The user packs tobacco by pulling this handle forward and down through 90°. Design it for a hard pull of 100 N at the tip; 50,000 a year.

Datum: the shaft's axis, handle down, in mm.
- Shaft: 8 square with 1 mm corners, sides level and upright. A vertical 3.4 hole takes an M3 × 14 screw, entered from below.
- The shaft is already in place between fixed covers when the handle is fitted, so the handle must go on from above.
- The covers have a 15 radius and leave a slot 9 wide for the handle's hub.
- A flat deck 5 above the axis runs forward under the handle and is its stop when down.
- The hand should pull about 75 from the axis, and nothing may reach past 87.

It is the part people see and touch most, so it needs a bright, hard-wearing surface and a grip that doesn't slip.

A visible, curved handle with a bright finish suits die-cast zinc, polished and chrome plated.

Because it must drop on from above, the hub is a fork. The slot is cast undersize and milled to 8.1 mm, so the shaft's flats carry the torque. The M3 screw passes up through the shaft into a thread above it.

The hub is about 30 mm across to line up with the covers, and 8.5 mm wide to run in the 9 mm slot. Two pockets in its side, 5.9 mm deep, remove the thick metal round the fork.

The arm reaches 83.5 mm. Eight shallow grooves, 2.5 mm apart, mark the grip. The weakest section is at the innermost one, 3.5 mm high and 19 mm from the tip: 100 N × 19 mm over 8.5 × 3.5² / 6 gives about 110 MPa, half of zinc's yield strength. A small foot 77 mm out lands on the deck, far from the shaft, where the stopping force is least.

CAD program (CadQuery, mm):

```python
"""Lever."""

from math import radians, tan
import cadquery as cq

DECK = 78
HUB_R = 15
SHAFT_Z = 73
SHAFT_W = 8
SHAFT_CORNER = 1
SQUARE_HOLE = 8.1
LEVER_W = 8.5
GROOVES = 8
GROOVE_PITCH = 2.5


def rect(x0, x1, y0, y1, r=0):
    return [(x0, y0, r), (x1, y0, r), (x1, y1, r), (x0, y1, r)]


def outline(corners):
    """A sketch from corners (x, y, radius)."""
    points = [(x, y) for x, y, r in corners]
    sketch = cq.Sketch().polygon(points + points[:1])
    for x, y, r in corners:
        if r:
            sketch = sketch.vertices(cq.selectors.NearestToPointSelector((x, y, 0))).fillet(r).reset()
    return sketch


def prism(corners, depth, taper=0):
    """Extrudes corners down from z = 0, narrowing by the taper."""
    return cq.Workplane("XY").placeSketch(outline(corners)).extrude(-depth, taper=taper)


def lever_pockets():
    pocket = prism([(x, y, 1) for x, y in [(7, -10.4), (11.2, -6), (12.6, 0), (11.2, 6), (7.2, 10.4), (2.8, 12.4), (2.8, 7.6), (7, 6)]], LEVER_W - 2.6, 2)
    return pocket.faces("<Z").edges().fillet(0.6).mirror("YZ", union=True)


def lever_casting():
    """Seen from the side, with the shaft along z and the arm toward -x."""
    grip, tip = (-63, 11.2), (-83.5, 9)
    arm = prism([(-6, 12, 0.5), (-22, 15.4, 60), (-43, 14.3, 150), (*grip, 50), (*tip, 0.6), (tip[0], 6.6, 0.6),
                 (grip[0], 7, 100), (-42, 9, 100), (-10, 6.5, 0.5)], LEVER_W, 1)
    hub = cq.Workplane("XY").circle(HUB_R - 0.15 + LEVER_W * tan(radians(1))).extrude(-LEVER_W, taper=1)
    stop = prism(rect(-78, -75.5, DECK - SHAFT_Z, 8, 0.6), LEVER_W, 1)  # stop on the deck

    fall = (grip[1] - tip[1]) / (grip[0] - tip[0])
    grooves = (
        cq.Workplane("XY", origin=(0, 0, -LEVER_W))
        .pushPoints([(grip[0] - s, grip[1] - s * fall + 0.25) for s in (1.5 + k * GROOVE_PITCH for k in range(GROOVES))])
        .rect(1, 1.5)
        .extrude(LEVER_W, taper=1)
    )
    return arm.union(hub).union(stop).cut(grooves).cut(lever_pockets())


def make_lever():
    square = prism(rect(-SQUARE_HOLE / 2, SQUARE_HOLE / 2, -HUB_R - 2, SHAFT_W / 2, SHAFT_CORNER), LEVER_W)  # slips over the shaft
    # a blind M3 hole from the top of the square hole, toward +y
    deep = 7
    tapped = (
        cq.Workplane("XY", origin=(0, SHAFT_W / 2, -LEVER_W / 2))
        .polyline([(0, 0), (1.5, 0), (1.5, deep), (1.25, deep), (1.25, deep + 1.5), (0, deep + 2.25)])
        .close()
        .revolve(360, (0, 0, 0), (0, 1, 0))
    )
    return lever_casting().cut(square).cut(tapped)


result = make_lever()
```
